- The grey band round the back half of a robot's foot, under its skirt. It takes knocks from shoes and trolleys.
- Heights are from the floor. The skirt begins at 82.4 mm; a rubber bumper ends at 23.5 mm.
- The outside continues the skirt: 582 mm wide and 276 mm deep behind the side seams at floor level, 564 and 259 mm at a height of 130 mm. The curve is a superellipse of power 2.8, but its half width shrinks by 3 degrees of draft, 0.052 mm for each millimetre behind the seams. That draws the rear corners in by up to 9 mm.
- The front half meets it at both seams with a 0.4 mm gap.
- A separate flange, 24 to 29 mm high, is glued inside its foot. Four M4 screws hold the flange to the chassis, so the band needs no screw holes.
- Six ultrasonic sensors look out through it, 58 mm high, at 20 to 160 degrees round from the left seam in steps of 28. Each horn is 5.8 mm across.
- Painted surface; indoors.
- Yearly need: 100.

This is a strip only 58 mm high on a long curve. Vacuum forming would need a large plug and waste most of the sheet. A strip of ABS, routed from sheet and bent hot over a form, gives the same surface. A laser would melt its edges and give off hydrogen cyanide. The wall leans inward by about 4 degrees at the sides and 7 at the back, so the flat blank is itself slightly curved.

The wall is 3.5 mm thick. The strip runs from 24.2 to 82 mm, which leaves 0.7 mm over the bumper and 0.4 mm under the skirt.

The six sensor holes are 6 mm, square to the surface where each lies. That leaves 0.1 mm round each horn for glue. Paint follows the bending, so that the heat cannot mark it.

The part in build123d (millimetres):

```python
"""Rim back."""

import functools
import math
from itertools import accumulate
from build123d import *

BACK = 1
SEAM = 0.4  # between shells
SEAM_Y = 10
DRAFT = 3  # each side of the seam
SKIRT = [(0, 291, -186, 286, 2, 2.8), (130, 282, -169, 269, 2, 2.8), (260, 267, -153, 248, 2, 2.8), (390, 244, -138, 218, 2, 2.7),
         (520, 212, -124, 178, 2.05, 2.6), (650, 177, -111, 136, 2.1, 2.5), (780, 148, -99, 107, 2.25, 2.4), (910, 134, -91, 98, 2.45, 2.2)]
SKIRT_WALL = 3.5
RIM_Z = 24
HEM_Z = 82
BAND_Z = 885
BAND_TOP = 931
BAND = (134, -91, 98, 2.45, 2.2)
BAND_PLUG = (BAND_Z - 100, BAND_TOP + 100)  # four bands are cut from one forming
TORSO = [(915, 134, -92, 99, 2.45, 2.2), (975, 145, -94, 102, 2.7, 2.5), (1035, 160, -97, 105, 3, 2.8), (1095, 169, -98, 106, 3.3, 3), (1150, 172, -95, 104, 3.4, 3),
         (1195, 171, -87, 98, 3.4, 3), (1226, 168, -73, 89, 3.4, 3), (1248, 162, -52, 76, 3.4, 3), (1262, 151, -25, 54, 3.4, 3), (1268, 136, 3, 22, 3.4, 3)]
RANGER_Z = 58
RANGER_TURNS = range(20, 161, 28)
RANGER_D = 6
CUT = Mode.SUBTRACT


def block(x, y, z):
    """A box between three pairs of limits."""
    return Solid.make_box(*(abs(b - a) for a, b in (x, y, z)), Plane((min(x), min(y), min(z))))


def polar(r, angle):
    return r * math.cos(math.radians(angle)), r * math.sin(math.radians(angle))


def smooth(rows, step, size):
    """Rows at even steps on smooth lines through the given ones; size is the column that, with z, measures the steps."""
    run = [0, *accumulate(math.hypot(b[0] - a[0], b[size] - a[size]) for a, b in zip(rows, rows[1:]))]
    lines = [Edge.make_spline([Vector(row[k : k + 3]) for row in rows], parameters=run).geom_adaptor() for k in (0, 3)]
    count = max(round(run[-1] / step), 3)
    return [tuple(v for line in lines for v in Vector(line.Value(run[-1] * k / count)))[: len(rows[0])] for k in range(count + 1)]


def on_row(row, t):
    """The point of a row's outline at the angle t."""
    z, half, front, back, n_front, n_back = row
    c, s = math.cos(t), math.sin(t)
    n, depth = (n_back, back - SEAM_Y) if s > 0 else (n_front, SEAM_Y - front)
    r = (abs(c) ** n + abs(s) ** n) ** (-1 / n)
    return Vector((half - math.tan(math.radians(DRAFT)) * depth * abs(r * s)) * r * c, SEAM_Y + depth * r * s, z)


@functools.cache
def skin(name, face, wall=0.0, past=20):
    """The front or back of skirt, band or torso as a solid, its surface lying wall inside the outer one. It runs on past the seam."""
    rows = {"skirt": smooth(SKIRT, 40, 2), "torso": smooth(TORSO, 13, 2), "band": [(z, *BAND) for z in BAND_PLUG]}[name]
    lean, sections = math.tan(math.radians(DRAFT)), []
    for k, row in enumerate(rows):
        below, above, points = rows[max(k - 1, 0)], rows[min(k + 1, len(rows) - 1)], []
        for i in range(17):
            t = face * math.pi * min(max(i / 16, 0.002), 0.998)
            out = (on_row(row, t + 0.001) - on_row(row, t - 0.001)).cross(on_row(above, t) - on_row(below, t)).normalized()
            if name == "torso" and row is rows[-1]:
                out = Vector(out.X / 2, out.Y / 2, 1)
            elif k in (0, len(rows) - 1):
                out = Vector(out.X, out.Y) / (1 - out.Z**2)
            points.append(on_row(row, face * math.pi * i / 16) - out * wall)
        ways = [Vector(-lean, way * face).normalized() * (points[1] - points[0]).length for way in (1, -1)]
        ends = [points[-1], points[-1] + Vector(-lean, -face) * past, points[0] + Vector(lean, -face) * past, points[0]]
        sections.append(Wire([Edge.make_spline(points, ways, parameters=list(range(17)), scale=False), *(Edge.make_line(a, b) for a, b in zip(ends, ends[1:]))]))
    return Solid.make_loft(sections)


def half_shell(name, face, wall, low, high):
    """One formed half, trimmed at the seam and at two heights."""
    keep = block((-400, 400), (SEAM_Y + face * SEAM / 2, face * 400), (low, high))
    return (skin(name, face) & keep).solid().cut(skin(name, face, wall)).solid()


def meets(solid, start, way):
    """Where a line from start first meets a solid, and the surface's normal there."""
    hits = [hit for hit in solid.find_intersection_points(Axis(start, way)) if (hit[0] - Vector(start)).dot(Vector(way)) > 0]
    return min(hits, key=lambda hit: (hit[0] - Vector(start)).length)


def turned(*corners_):
    """A body about z from (diameter, z) corners; a third number chamfers that corner."""
    points = []
    for k, (d, z, *edge) in enumerate(corners_):
        here, others = Vector(d / 2, z), [Vector(c[0] / 2, c[1]) for c in (corners_[k - 1], corners_[(k + 1) % len(corners_)])]
        points += [here + (other - here).normalized() * edge[0] for other in others] if edge else [here]
    with BuildPart() as part:
        with BuildSketch(Plane.XZ):
            Polygon(*points, align=None)
        revolve(axis=Axis.Z)
    return part.part


def at(point, way=(0, 0, 1), x=None):
    """A place whose z points along way."""
    return Plane(point, x_dir=x, z_dir=way).location


Z = Vector(0, 0, 1)


def on_skirt(face, angle, z, wall=0.0):
    """Point and normal of the skirt's surface at the height z, so many degrees round from its left seam."""
    way = Vector(*polar(1, face * angle))
    return meets(skin("skirt", face, wall), Vector(0, SEAM_Y, z) + way * 400, -way)


@functools.cache
def rangers():
    """The range sensors' places on the back rim's surface; z points outward."""
    return [at(point, out, Z.cross(out)) for point, out in (on_skirt(BACK, turn, RANGER_Z) for turn in RANGER_TURNS)]


def tube(bore, d, low, high):
    return turned((bore, low), (d, low), (d, high), (bore, high))


with BuildPart() as part:
    add(half_shell("skirt", BACK, SKIRT_WALL, RIM_Z + SEAM / 2, HEM_Z))
    add([place * tube(0, RANGER_D, -2 * SKIRT_WALL, 1) for place in rangers()], mode=CUT)

result = part.part
```
